This closes the inner side of a mower's hub motor and turns with it round a fixed 12 mm axle. Take the housing's mouth as datum; "in" means into the motor, "out" away from it.

The housing has a 112 mm bore and six M4 threads on 63.5 mm radius. A 28 x 8 mm ball bearing lies from 2 mm in to 6 mm out. Beyond it a shaft seal, 22 x 5 mm, lies from 8 to 13 mm out. A 109 x 1.5 mm O-ring has to seal the joint with the housing.

A circuit board that stands still, 52 mm in radius, ends 3.4 mm in from the datum. The magnets begin 7 mm in. The wheel arch is 16 mm out.

A side push on the tyre loads the bearing with up to 300 N. It gets hosed. Please plan for 100,000 a year.

What matters is that the bearing runs true to the housing and that water stays out. I cast the cover in A380 and turn spigot, O-ring groove and bearing seat in one chucking.

The spigot is 111.92 mm across, a close sliding fit, and goes in 5.5 mm, short of the magnets. The groove, 2.1 mm wide and 109.6 mm at its floor, lies in the spigot's side, so the seal doesn't depend on how hard the screws pull. Inside, the spigot is hollow to a radius of about 53 mm, to turn freely round the board.

The plate is 3 mm thick. The bearing's middle lies only 0.5 mm from the plate's, so the 300 N across the axle tilt the hub with no more than 0.15 N m. The push along the axle does bend the plate, so six ribs, 2.5 mm high, run outside from the hub toward the screw ears.

The bearing's ring turns under a standing load, hence a press seat of 27.98 mm. A thin web parts it from the seal, which keeps grit from the bearing.

The part in CadQuery (millimetres):

```python
"""Motor cover. z runs along the axle, into the motor; the housing's mouth is at z = -29."""

from math import atan, degrees, radians, tan
import cadquery as cq

DRAFT = tan(radians(1))
INNER_BEARING_U = -35
SEAL_U = -42
MAGNET_R = 56
MOUTH_U = -29
HOUSING_R = 59
EAR_R, EARS, COVER_T, SPIGOT_U, COVER_GROOVE = 63.5, 6, 3, -23.5, (-27.3, -25.2, 54.8)

BEARING_6001 = (12, 28, 8, 17.1)
COVER_MOUTH = INNER_BEARING_U + BEARING_6001[2]
HOUSING_SEAT_D = BEARING_6001[1] - 0.02  # N7, since the outer rings turn
SEAL = (12, 22, 5)
SPIGOT_R = MAGNET_R - 0.04

back, seat, seal = MOUTH_U - COVER_T, HOUSING_SEAT_D / 2, SEAL[1] / 2
lead, (g0, g1, groove) = 0.5, COVER_GROOVE

spigot = [
    (SPIGOT_R, MOUTH_U),
    (SPIGOT_R, g0),
    (groove, g0),
    (groove, g1),
    (SPIGOT_R, g1),
    (SPIGOT_R, SPIGOT_U - 0.5),
    (SPIGOT_R - 0.5, SPIGOT_U),
]
profile = [
    (seal + lead, SEAL_U),
    (14.5, SEAL_U),
    (15, SEAL_U + 4),
    (17.6, SEAL_U + 4.5),
    (18, back),
    (HOUSING_R + 0.3, back),
    (HOUSING_R + 0.5, MOUTH_U),
    *spigot,
    (53, SPIGOT_U),
    (52.6, MOUTH_U),
    (17.8, MOUTH_U),
    (17.5, COVER_MOUTH),
    (seat + lead, COVER_MOUTH),
    (seat, COVER_MOUTH - 0.5),
    (seat, INNER_BEARING_U),
    (12.2, INNER_BEARING_U),
    (12.1, INNER_BEARING_U - 0.6),
    (9.6, INNER_BEARING_U - 0.6),
    (9.6, SEAL_U + SEAL[2]),
    (seal, SEAL_U + SEAL[2]),
    (seal, SEAL_U + 0.5),
]
ROUNDED = (14.5, 17.6, 18, 52.6, 17.8)  # radii of the circular edges to round

cover = (
    cq.Workplane("XZ")
    .polyline(profile)
    .close()
    .revolve(360, (0, 0, 0), (0, 1, 0))
    .edges()
    .filter(lambda e: e.geomType() == "CIRCLE" and any(abs(e.radius() - r) < 0.001 for r in ROUNDED))
    .fillet(1)
)

ear = (
    cq.Workplane("XY", origin=(0, 0, MOUTH_U))
    .moveTo(HOUSING_R - 1.5, -4.4)
    .lineTo(EAR_R, -4.4)
    .tangentArcPoint((EAR_R + 4.3, -0.1), relative=False)
    .lineTo(EAR_R + 4.3, 0.1)
    .tangentArcPoint((EAR_R, 4.4), relative=False)
    .lineTo(HOUSING_R - 1.5, 4.4)
    .close()
    .extrude(-COVER_T, taper=degrees(atan(3 * DRAFT)))
)
rib = (
    cq.Workplane("XY", origin=(35, 0, back + 0.5))
    .rect(38, 2.4)
    .extrude(-3, taper=degrees(atan(4 * DRAFT)))
)

for k in range(EARS):
    angle = 360 / EARS * k
    cover = cover.union(ear.rotate((0, 0, 0), (0, 0, 1), angle))
    cover = cover.union(rib.rotate((0, 0, 0), (0, 0, 1), angle))

holes = (
    cq.Workplane("XY", origin=(0, 0, MOUTH_U))
    .polarArray(EAR_R, 0, 360, EARS)
    .circle(4.5 / 2)
    .extrude(-COVER_T)
)

result = cover.cut(holes)
```
